When a carriage is off its rail, its guide balls would fall out. This part keeps one row in. Datum: middle of the carriage at the height of the row; x outward, y along.

- Balls: 4 mm, centred at x 19.6, over a body 51 long.
- In use the part runs in a relief of the rail, 1.5 high and reaching to x 22.5. It must touch neither balls nor rail.
- Each end cap has a groove 1 mm wide, open outward, from y 32.15 to its end face at 33.5.
- A steel plate covers that face to y 34.1, with a 0.8 mm hole at x 17.2. Rubber over it ends at y 35.
- The balls are pressed in past the fitted part, which must spring back.
- Greased. 3,000 a year.

Between the balls, which reach x 21.6, and the back of the relief there is 0.9 mm. A 0.6 mm wire at x 22 leaves 0.1 mm to the balls and 0.2 mm to the rail.

To let a ball in, the wire must move aside by half a ball and half its own thickness, 2.3 mm. Over its 65 mm span, held at both ends, that bends it to 12 × 190,000 × 0.6 × 2.3 / 65² = 745 MPa. Soft 304 would stay bent, so the wire is hard drawn. It needs no plating, which would wear.

At each end it turns in through the cap's groove and then outward through the plate's hole. The plate traps it, and no fastener is needed. The tips end at y 34.7, through the plate but still inside the rubber. All four bends lie in one plane with one radius, 0.9 mm, so one simple tool makes them.

The model, in CadQuery:

```python
"""Retaining wire."""

import cadquery as cq

WIRE_D, WIRE_X, WIRE_BEND, WIRE_SUNK, WIRE_HOOK_X = 0.6, 22, 0.9, 1, 17.2  # retaining wires
BLOCK_L = 51
CAP_L = 8
SEAL_T = 1.5
CARRIAGE_L = BLOCK_L + 2 * (CAP_L + SEAL_T)

leg, tip = BLOCK_L / 2 + CAP_L - WIRE_SUNK, CARRIAGE_L / 2 - WIRE_D / 2


def wire_path():
    """The retaining wire runs behind the loaded row, turns in over each cap and hooks into the seal plate."""
    return (
        cq.Workplane("XY")
        .moveTo(WIRE_HOOK_X, -tip)
        .lineTo(WIRE_HOOK_X, -leg - WIRE_BEND)
        .tangentArcPoint((WIRE_BEND, WIRE_BEND))
        .lineTo(WIRE_X - WIRE_BEND, -leg)
        .tangentArcPoint((WIRE_BEND, WIRE_BEND))
        .lineTo(WIRE_X, leg - WIRE_BEND)
        .tangentArcPoint((-WIRE_BEND, WIRE_BEND))
        .lineTo(WIRE_HOOK_X + WIRE_BEND, leg)
        .tangentArcPoint((-WIRE_BEND, WIRE_BEND))
        .lineTo(WIRE_HOOK_X, tip)
    )


wire = (
    cq.Workplane("ZX", origin=(WIRE_HOOK_X, -tip, 0))
    .circle(WIRE_D / 2)
    .sweep(wire_path())
)

result = wire
```
